We need a lid for the left gearbox of a robot vacuum's drive wheel. It keeps grease in and dust out, and steadies the far ends of the shafts. Origin on the axle; x runs from motor to wheel, z outward.

The housing's rim, at z = 14, is a slot shape of 17.1 mm radius round (0, 0) and (−55, 0), with 3.9 mm ears at the first two screws. A lip 0.5 mm high stands 0.75 mm inside its edge.

- Screws, 2.2 × 8 with 4.2 mm heads: (0.4, 15.8), (7.2, −15.5), (−31.4, 13.2), (−21.3, −13.3), (−49, −13), (−67.8, 1.3). Their bosses end at z = 18, the last at 15.1.
- Pins, 2 mm: (−43.58, 5.54) to z = 20; (−32.05, −3.66) to 21; (−16.65, 2.25) to 17. Gears end at 17.9, 17.7 and 14.6.
- Axle bush 4 × 8 × 4, z 14.9 to 18.9, up to 75 N. The axle ends at 19.6.

The lid has to drop over three pins and an axle at once, although it and the housing both scatter. So the pin seats are 2.08 mm, loose on the 2 mm pins, with lead-ins. Each ends 0.2 mm beyond its pin and keeps it from walking out.

It is moulded in ABS with a 1.6 mm top at z = 20.5. Two pins and the axle reach above its underside, so blind caps 1.8 mm high stand over all four shafts and leave no hole for dust. Bosses hang down to within 0.1 mm of the gears and hold them in place. The bush is pressed between eight crush ribs in a drafted pocket.

The rim is rebated over the housing's lip with 0.1 mm of play, so the seam has a step in it. The screw heads sit in 5.3 mm counterbores with 1.3 mm of plastic under them. Toward the motor the top slopes down to the low sixth boss.

CAD program (CadQuery, mm):

```python
"""Left cover."""

import math
import cadquery as cq

WALL, DRAFT, LEAD = 1.6, 1, 0.3  # mouldings: wall, draft in degrees, lead-in chamfer
SLOPE = math.tan(math.radians(DRAFT))
STAGES = ((0.4, 21, 47, 0.3), (0.5, 15, 44, 0.3), (0.6, 13, 42, 0.2), (0.8, 11, 31, 0.2))
SHAFT_WAYS = (24, -38.6, 21, -7.7)  # direction from each shaft to the next
CENTRES = [m * (z1 + z2) / 2 for m, z1, z2, _ in STAGES]
SHAFTS = [tuple(-sum(c * f(math.radians(a)) for c, a in zip(CENTRES[k:], SHAFT_WAYS[k:])) for f in (math.cos, math.sin)) for k in range(5)]
AXLE_AT = SHAFTS[4]
GEAR_LEVELS = ((10.8, 13.9, 17.9), (17.7, 14.9, 10), (14.6, 10.2, 2.7))  # wheel's back, wheel's face, pinion's end
END_PLAY = 0.1
PIN_BOSS_R = 2.3
COVER_SEAT = 2.08  # a pin's seat in the cover, with room for the scatter of two mouldings
PIN_SEATS = ((8, 12), (3, 18), (-1, 18))  # foot and length of each pin
JOURNAL_D = 4
COVER_BUSH = (4, 8, 4)
CRUSH_RIBS, CRUSH = 8, 0.05
ARM_L, ARM_R, SIDE = 55, 17.1, 1.4  # between the centres of its round ends; half width at the seam; side wall
SEAM_Z = 14
TOP_Z = 20.5
LIP_H = 0.5
LIP_W = 0.65
LIP_PLAY = 0.1
EAR_R, EAR_BLEND = 3.9, 1.2
COVER_SCREW_D, COUNTERBORE_D = 2.2, 5.3
UNDER_HEAD = 1.3
SEAT_Z, NOSE_SEAT_Z = 19.3, 16.4
COVER_SCREWS = ((0.4, 15.8, SEAT_Z), (7.2, -15.5, SEAT_Z), (-31.4, 13.2, SEAT_Z), (-21.3, -13.3, SEAT_Z), (-49, -13, SEAT_Z), (-67.8, 1.3, NOSE_SEAT_Z))
CREASE_X, RAMP_ANGLE, NOSE_DROP, NOSE_FALL = -54.2, 35, 1.5, (0.11, 0.045)  # the nose falls along and across the arm
RAMP_BLEND, CREASE_BLEND, COUNTERBORE_ROUND = 2.5, 0.8, 0.3
CAP_R, AXLE_CAP_R, CAP_H = 3, 4.4, 1.8


def turned(profile, at=(0, 0)):
    """Revolves (r, z) corners about z at a place."""
    return cq.Workplane("XZ").polyline(profile).close().revolve(360, (0, 0, 0), (0, 1, 0)).translate((at[0], at[1], 0))


def post(at, r, root, tip):
    """A drafted boss or core of radius r at its tip."""
    return turned([(0, root), (r + SLOPE * abs(tip - root), root), (r, tip), (0, tip)], at)


def bore(at, d, mouth, end, drafted=False):
    """A hole with a lead-in, of diameter d at its end."""
    way, r = math.copysign(LEAD, end - mouth), d / 2 + drafted * 0.6 * SLOPE * abs(end - mouth)
    return turned([(0, mouth), (r + LEAD, mouth), (r, mouth + way), (d / 2, end), (0, end)], at)


def bush_seat(body, d, mouth, end):
    """A drafted pocket on the axle, with straight crush ribs that grip the bush."""
    start = mouth + math.copysign(2 * LEAD, end - mouth)
    plane = cq.Workplane("XY", origin=(0, 0, end))
    inside = plane.circle(d / 2 - CRUSH).extrude(start - end)
    ribs = (
        cq.Workplane("XY", origin=(0, 0, end))
        .polarArray(d / 2, 0, 360, CRUSH_RIBS)
        .rect(1, 1)
        .extrude(start - end)
        .cut(inside)
    )
    return body.cut(bore(AXLE_AT, d + 0.1, mouth, end, drafted=True)).union(ribs)


def arm_outline(inset, z):
    """The gearbox in plan at its seam, with an ear at each of the two screws beside the axle."""
    r = ARM_R - inset
    reach, ear_reach = ARM_R + EAR_BLEND, EAR_R + EAR_BLEND  # from the axle and from an ear to a blend's centre
    upper, lower = (s[:2] for s in COVER_SCREWS[:2])

    def blend_centre(ear, side):
        d = math.hypot(*ear)
        a = math.atan2(ear[1], ear[0]) + side * math.acos((reach**2 + d**2 - ear_reach**2) / (2 * reach * d))
        return reach * math.cos(a), reach * math.sin(a)

    def on_arm(centre):
        return centre[0] * r / reach, centre[1] * r / reach

    def on_ear(ear, centre):
        return tuple(e + (c - e) * (EAR_R - inset) / ear_reach for e, c in zip(ear, centre))

    b1, b2, b3 = blend_centre(lower, -1), blend_centre(lower, 1), blend_centre(upper, -1)
    b4 = (upper[0] - math.sqrt(ear_reach**2 - (reach - upper[1]) ** 2), reach)  # beside the straight edge
    return (
        cq.Workplane("XY", origin=(0, 0, z))
        .moveTo(-ARM_L, -r)
        .lineTo(0, -r)
        .tangentArcPoint(on_arm(b1), relative=False)
        .tangentArcPoint(on_ear(lower, b1), relative=False)
        .tangentArcPoint(on_ear(lower, b2), relative=False)
        .tangentArcPoint(on_arm(b2), relative=False)
        .tangentArcPoint(on_arm(b3), relative=False)
        .tangentArcPoint(on_ear(upper, b3), relative=False)
        .tangentArcPoint(on_ear(upper, b4), relative=False)
        .tangentArcPoint((b4[0], r), relative=False)
        .lineTo(-ARM_L, r)
        .tangentArcPoint((-ARM_L, -r), relative=False)
        .wire()
        .val()
    )


def drawn(inset, root, tip, draft=DRAFT):
    """The arm's outline drawn along z from its root, narrowing toward its tip."""
    narrowing = math.tan(math.radians(draft)) * abs(tip - root)
    return cq.Workplane(obj=cq.Solid.makeLoft([arm_outline(inset, root), arm_outline(inset + narrowing, tip)], True))


def cut_nose(body, lower):
    """Cuts the short ramp and the sloping nose beyond the crease, with a blend between them."""
    nose_at = (CREASE_X, 0, TOP_Z - NOSE_DROP - lower)
    ramp = cq.Plane(origin=(CREASE_X + 0.3 * lower, 0, TOP_Z - lower), normal=(-math.tan(math.radians(RAMP_ANGLE)), 0, 1))
    nose = cq.Plane(origin=nose_at, normal=(-NOSE_FALL[0], NOSE_FALL[1], 1))
    above = [cq.Workplane(plane).box(120, 120, 30, centered=(True, True, False)) for plane in (ramp, nose)]
    cutter = above[0].intersect(above[1])
    return body.cut(cutter.edges(cq.selectors.NearestToPointSelector(nose_at)).fillet(RAMP_BLEND + lower))


def make_left_cover():
    ceiling = TOP_Z - WALL
    room = cut_nose(drawn(SIDE, SEAM_Z, ceiling, draft=0.6 * DRAFT), WALL)
    for x, y, seat in COVER_SCREWS:
        room = room.cut(post((x, y), COUNTERBORE_D / 2 + 1, TOP_Z, seat - UNDER_HEAD))
    room = room.union(drawn(SIDE - LIP_W - LIP_PLAY, SEAM_Z, SEAM_Z + LIP_H + 0.1))

    cover = cut_nose(drawn(0, SEAM_Z, TOP_Z), 0)
    cover = cover.edges(cq.selectors.NearestToPointSelector((CREASE_X, 0, TOP_Z))).fillet(CREASE_BLEND)
    walls = cover.faces().filter(lambda f: abs(f.normalAt().z) < 0.1)
    cover = walls.edges().filter(lambda e: e.BoundingBox().zmin > SEAM_Z + 1).fillet(0.4)
    cover = cover.cut(room)

    # Blind caps over the pins and the axle
    for at, r in zip(SHAFTS[1:], (CAP_R, CAP_R, CAP_R, AXLE_CAP_R)):
        cap = turned([(0, ceiling), (r + 0.8, ceiling), (r + 0.8, TOP_Z), (r + 0.06, TOP_Z), (r, TOP_Z + CAP_H), (0, TOP_Z + CAP_H)], at)
        cap = cap.edges().filter(lambda e: e.geomType() == "CIRCLE" and e.radius() < r + 0.1).fillet(0.6)
        cover = cover.union(cap)

    # Each seat ends just over its pin and keeps it in; a long boss is cored on beyond that
    for at, levels, (foot, length) in zip(SHAFTS[1:], GEAR_LEVELS, PIN_SEATS):
        seat_end = foot + length + 2 * END_PLAY
        cover = cover.union(post(at, PIN_BOSS_R, ceiling, max(levels) + END_PLAY))
        cover = cover.cut(bore(at, COVER_SEAT, max(levels) + END_PLAY, seat_end))
        if seat_end < ceiling:
            cover = cover.cut(post(at, 0.55, seat_end, TOP_Z + CAP_H - WALL))

    cover = cover.union(post(AXLE_AT, COVER_BUSH[1] / 2 + 1.4, ceiling, ceiling - COVER_BUSH[2]))
    cover = bush_seat(cover, COVER_BUSH[1], ceiling - COVER_BUSH[2], ceiling)
    cover = cover.cut(post(AXLE_AT, JOURNAL_D / 2 + 0.8, ceiling, TOP_Z + CAP_H - WALL))

    for x, y, seat in COVER_SCREWS:
        cover = cover.cut(
            turned([(0, TOP_Z), (COUNTERBORE_D / 2 + 0.2, TOP_Z), (COUNTERBORE_D / 2, seat), (COVER_SCREW_D / 2 + 0.1, seat),
                    (COVER_SCREW_D / 2 + 0.1, seat - UNDER_HEAD), (0, seat - UNDER_HEAD)], (x, y))
        )
        half = COUNTERBORE_D / 2 + 0.5
        rim = cq.selectors.BoxSelector((x - half, y - half, seat + 0.2), (x + half, y + half, TOP_Z + 1), boundingbox=True)
        cover = cover.edges(rim).fillet(COUNTERBORE_ROUND)
    return cover


result = make_left_cover()
```
